Design the piece that locks a ratchet's outer ring to its core, in either direction. Measure from the drive axis; heights are from the ring's middle.

- Ring: 72 tooth gaps, tips at 7.9 mm radius, roots at 8.2 mm; each gap 4.4 degrees wide at its mouth and 0.5 at its floor. Teeth from -3.7 to 3.5 mm high.
- Core: a flat 2.4 mm off the axis, along which the piece slides; floor at -3.5 mm, with a 0.5 mm radius in the corner. A cover lies just above 3.6 mm.
- Return spring: two legs of 0.4 mm wire, 0.5 mm between centres, entering from above and reaching down to -0.45 mm. They pull towards the flat and to one side, and need room to lean.
- Torque: 62 N m proof each way; 15 N m for 50,000 strokes.
- At most 1 degree of backlash.
- Greased. 8,000 a year.

At 62 N m the ring's slanted flanks press with 62,000 / 8.05 / cos 42° = 10.4 kN. One tooth 0.3 mm high won't take that, so five mesh at once, about 2 kN each.

The piece is a segment with five teeth at each end. It slides 0.7 mm either side of the middle, so one end meshes while the other is clear. The teeth sit around 45 degrees from the middle, where the driving flanks lie about parallel to the flat. The load then goes straight through into the core.

It is 7.07 mm high, and a 0.5 mm chamfer clears the core's corner radius. The eye for the wire is 1.2 mm across, with a funnel above, so the legs bear only near mid height and don't tip the piece.

Metal injection moulding forms the fine teeth and the eye in one shot at 8,000 a year. The steel is 42CrMo4, hardened to 52 HRC and tumbled.

CAD program (FreeCAD, mm):

```python
"""Pawl. Slides on the core's flat and wedges with the teeth of one end; their driving flanks lie about parallel to its back."""

from math import cos, radians, sin
import FreeCAD as App
import Part
from FreeCAD import Vector

TIP_R = 7.9
ROOT_R = 8.2
GAP_MOUTH = 4.4
GAP_FLOOR = 0.5
GREASE = 0.03
CORE_TOP, FLAT_X, FLAT_R, PAWL_FLOOR = 3.6, 2.4, 0.5, -3.5
PAWL_SHIFT, PAWL_NOSE, PAWL_TEETH, BACKLASH = 0.7, 7, (35, 40, 45, 50, 55), 1  # teeth and backlash in degrees
EYE_X, EYE_D, EYE_DEPTH, FUNNEL_D, FUNNEL_DEPTH = 3.8, 1.2, 4.5, 1.8, 3.2  # the legs bear below the funnel, at the pawl's mid height
PAWL_BACK = FLAT_X + GREASE


def polar(r, angle):
    return r * cos(radians(angle)), r * sin(radians(angle))


def pawl_tooth(angle):
    """Fills a gap but for the backlash, on the driving flank."""
    start, end = angle - GAP_MOUTH / 2 + BACKLASH, angle + GAP_MOUTH / 2
    tip_r = TIP_R + (ROOT_R - TIP_R) * (end - start) / (GAP_MOUTH - GAP_FLOOR)
    return [(x, y - PAWL_SHIFT) for x, y in (polar(TIP_R, start), polar(tip_r, (start + end) / 2), polar(TIP_R, end))]


teeth = [corner for angle in PAWL_TEETH for corner in pawl_tooth(angle)]
side = teeth + [(PAWL_BACK, teeth[-1][1])]
other_side = [(x, -y) for x, y in reversed(side)]

funnel = Part.makeCone(EYE_D / 2, FUNNEL_D / 2, FUNNEL_DEPTH, Vector(EYE_X, 0, CORE_TOP - FUNNEL_DEPTH))
eye = Part.makeCylinder(EYE_D / 2, EYE_DEPTH - FUNNEL_DEPTH, Vector(EYE_X, 0, CORE_TOP - EYE_DEPTH)).fuse(funnel)

bottom = PAWL_FLOOR + GREASE
points = [Vector(x, y, bottom) for x, y in side + other_side]
nose = Part.Arc(points[-1], Vector(PAWL_NOSE, 0, bottom), points[0]).toShape()
outline = Part.Wire(Part.makePolygon(points).Edges + [nose])
pawl = Part.Face(outline).extrude(Vector(0, 0, CORE_TOP - PAWL_FLOOR - GREASE))

back_edges = [
    edge for edge in pawl.Edges
    if all(abs(v.X - PAWL_BACK) < 1e-4 and abs(v.Z - bottom) < 1e-4 for v in edge.Vertexes)
]
pawl = pawl.makeChamfer(FLAT_R, back_edges).cut(eye)

result = pawl
Part.show(result)
```
